To stop a turbomolecular pump, gas is let into its lower stages, where it brakes the rotor. It enters through one ring of the stator stack, which also spaces two stator discs. Heights are in mm from the top of the lower disc's rim.
- Lower disc: 142.6 across, 0.5 thick, in halves that this ring must centre. Its vanes reach 1.2.
- Ring beneath: top at −0.5, with a centring step 142.92 across and 1.8 high.
- Upper disc: underside at 5.2. The next ring's lip, 143 bore, reaches down to 3.7.
- Rotor row: 136 across, from 2.0 to 4.4. It can swing and grow by 0.45 in radius.
- Housing: 148 bore, relieved to 150 from −6.3 to 9.7. Vent gas fills the gap inside it, fed by a single 4 mm bore.
- Inrushing air presses up to 1.5 kN down through the stack, besides the clamping screws.
- One per pump, 1,000 a year.

The ring's height sets the axial gaps beside the rotor, so its two seats are turned parallel, 5.2 mm apart. It is turned from aluminium 6061-T6 tube. The top land, about 2.4 mm wide, bears the air's 1.5 kN at 1,500/1,059 = 1.4 MPa, besides the clamping.

A lip of 143 mm bore hangs 2 mm down. It holds the two disc halves together and reaches 1.5 mm over the step beneath. That step is 1.8 mm high, so the lip never bottoms, and the clamping force goes through the disc's rim. The same step on top centres the next ring.

The 137.5 mm bore leaves 0.75 mm round the rotor, more than its 0.45 mm of swing and growth. Outside, 147 mm passes the housing's 148 mm bore with 0.5 mm to spare all round, and leaves a 1.5 mm gap in its relief, in which the vent gas spreads.

Six evenly spaced 2 mm holes let it in at height 1.7, by the gap between vanes and rotor row. Together they open 19 mm², more than the 12.6 mm² of the feeding bore, so they don't throttle it.

The part in FreeCAD (millimetres):

```python
"""Vent spacer."""

import math

import FreeCAD as App
import Part
from FreeCAD import Vector

WIDE_PLAY = 0.08
VENT_ANGLE, VENT_Z = 210, 138  # of the feeding bore; this height and STACK_Z are over the pump's floor
LOWER_PITCH, LOWER_TIP_GAP, LOWER_SHEET = 5.7, 0.75, 0.5
STACK_Z = 113
ROTOR_D = 136
RING_STEP_D, RING_D, RING_LIP, RING_STEP_H = 143, 147, 1.5, 1.8
VENT_STAGE, VENT_HOLES, VENT_HOLE_D = 4, 6, 2


def outline(*corners):
    """Half section of a turned piece through (radius, height) corners; a third number chamfers the corner."""
    points = []
    for before, (r, z, *cut), after in zip(corners[-1:] + corners, corners, corners[1:] + corners):
        here = Vector(r, 0, z)
        if cut:
            for other in (before, after):
                direction = (Vector(other[0], 0, other[1]) - here).normalize()
                points.append(here + direction * cut[0])
        else:
            points.append(here)
    return Part.Face(Part.makePolygon(points + points[:1]))


def spacer_ring(pitch, tip_gap, sheet):
    """Stands on a stator's rim at z = 0; its lip centres that stator and nests on the ring below."""
    top, lip = pitch - sheet, sheet + RING_LIP
    bore, step = ROTOR_D / 2 + tip_gap, (RING_STEP_D - WIDE_PLAY) / 2
    section = outline((bore, 0), (RING_STEP_D / 2, 0), (RING_STEP_D / 2, -lip, 0.3), (RING_D / 2, -lip, 0.3),
                      (RING_D / 2, top - RING_STEP_H, 0.3), (step, top - RING_STEP_H), (step, top, 0.3), (bore, top))
    return section.revolve(Vector(0, 0, 0), Vector(0, 0, 1), 360)


ring = spacer_ring(LOWER_PITCH, LOWER_TIP_GAP, LOWER_SHEET)

hole_z = VENT_Z - (STACK_Z + VENT_STAGE * LOWER_PITCH) - LOWER_SHEET
holes = []
for k in range(VENT_HOLES):
    angle = math.radians(VENT_ANGLE + 360 * k / VENT_HOLES)
    outward = Vector(math.cos(angle), math.sin(angle), 0)
    start = outward * (RING_D / 2) + Vector(0, 0, hole_z)
    holes.append(Part.makeCylinder(VENT_HOLE_D / 2, 6, start, outward * -1))

result = ring.cut(holes)
Part.show(result)
```
